An 8 g video camera hangs between two upright plates at the nose of a quadcopter, and this part joins its left side to the left plate, keeps the rotors' shake out of the picture and holds the tilt that the pilot sets by hand, from 5° to 50° up. The gap from camera to plate is 1.5 mm and the plate is 2 mm thick; two M2 button screws enter the camera, one on the tilt axis and one 6 mm below it. Seen from the side in the lens's own axes, at 25° of tilt, the plate's opening is two round lobes joined by hollows of 2.4 mm radius: one of 5.8 mm radius centred 3 mm below the tilt axis, and one of 5.2 mm radius 6.6 mm behind that. It works from -10 to 40 °C; 3,000 a year.

The joint must be soft in the cold and still grip, so it is silicone, compression moulded in one piece. A flange fills the gap between camera and plate, and a plug fills the plate's opening.

The flange is 1.65 mm thick in a 1.5 mm gap. That squeeze gives the friction that holds the tilt and still lets a finger move it. The flange stands 1.2 mm beyond the opening all round, so the plug can't pull through. The plug is 0.15 mm larger than the opening all round, so it sits without play, and it ends flush with the plate's outer face, where the screw heads press on it.

The upper screw has a round 2.1 mm hole and is the pivot. The lower one runs in an arc slot of 6 mm radius that spans 45°, from 20° below the drawn setting to 25° above it. The slot's ends stop the tilt.

The model, in build123d:

```python
"""Left damper. The tilt axis is z, which points out from camera to plate; x points forward along the lens, and y down."""

import math
from build123d import *

M2_CLOSE = 2.1
CAGE_W = 23
SIDE_T = 2
TILT = 25
TILT_RANGE = (5, 50)  # degrees up
CAMERA_W = 20
CAMERA_SCREWS = 6
DAMPER_LOBES = [(0, 5.8), (-6.6, 5.2)]  # along the lens axis, radius
DAMPER_RIM, DAMPER_SLOT, DAMPER_SLOT_X = 1.2, (4.5, 1.4), -6
DAMPER_SQUEEZE = 0.15
DAMPER_GRIP = 0.15
DAMPER_FLANGE = (CAGE_W - CAMERA_W) / 2 + DAMPER_SQUEEZE


def band(circles):
    """The face inside a taut band that runs anticlockwise round circles (x, y, r); r < 0 is a hollow, 0 a corner."""
    normals = []
    for (x0, y0, r0), (x1, y1, r1) in zip(circles, circles[1:] + circles[:1]):
        ratio = (r0 - r1) / math.hypot(x1 - x0, y1 - y0)
        normals.append(math.atan2(y1 - y0, x1 - x0) - math.acos(round(ratio) if abs(ratio) > 1 - 1e-9 else ratio))
    on = lambda c, a: Vector(c[0] + c[2] * math.cos(a), c[1] + c[2] * math.sin(a))
    edges = []
    for k, circle in enumerate(circles):
        arrive, leave = normals[k - 1], normals[k]
        if circle[2]:
            sweep = (leave - arrive) % math.copysign(math.tau, circle[2])
            edges.append(Edge.make_three_point_arc(on(circle, arrive), on(circle, arrive + sweep / 2), on(circle, leave)))
        start, end = on(circle, leave), on(circles[(k + 1) % len(circles)], leave)
        if (end - start).length > 1e-4:
            edges.append(Edge.make_line(start, end))
    return Face(Wire(edges))


def scoop(a, b, radius):
    """The hollow of that radius which touches the circles a and b from outside the band."""
    d, ra, rb = math.dist(a[:2], b[:2]), a[2] + radius, b[2] + radius
    angle = math.atan2(b[1] - a[1], b[0] - a[0]) - math.acos((d * d + ra * ra - rb * rb) / (2 * d * ra))
    return a[0] + ra * math.cos(angle), a[1] + ra * math.sin(angle), -radius


def scooped(*items):
    """A row of circles, in which each bare number becomes a hollow of that radius between its neighbours."""
    return [c if isinstance(c, tuple) else scoop(items[k - 1], items[(k + 1) % len(items)], c) for k, c in enumerate(items)]


def damper_outline(grown=0):
    """Two lobes, x along the lens axis, with the camera's pivot at the origin."""
    front, rear = ((x, -CAMERA_SCREWS / 2, r + grown) for x, r in DAMPER_LOBES)
    return band(scooped(front, 2 * DAMPER_RIM - grown, rear, 2 * DAMPER_RIM - grown))


def make_right_damper():
    """z = 0 lies on the camera; the flange stands between camera and side plate, the plug in the plate."""
    with BuildPart() as damper:
        extrude(damper_outline(DAMPER_RIM), amount=DAMPER_FLANGE)
        extrude(damper_outline(DAMPER_GRIP), amount=DAMPER_FLANGE + SIDE_T)
        with BuildSketch():
            Circle(M2_CLOSE / 2)
            with BuildLine(mode=Mode.PRIVATE) as swing:  # the lower screw's way
                CenterArc((0, 0), CAMERA_SCREWS, TILT_RANGE[0] - TILT - 90, TILT_RANGE[1] - TILT_RANGE[0])
            SlotArc(swing.edge(), M2_CLOSE)
            with Locations((DAMPER_SLOT_X, -CAMERA_SCREWS / 2)):
                SlotOverall(*DAMPER_SLOT)
        extrude(amount=DAMPER_FLANGE + SIDE_T, mode=Mode.SUBTRACT)
    return damper.part


with BuildPart() as damper:
    add(make_right_damper())
    mirror(about=Plane.XZ, mode=Mode.REPLACE)

result = damper.part
```
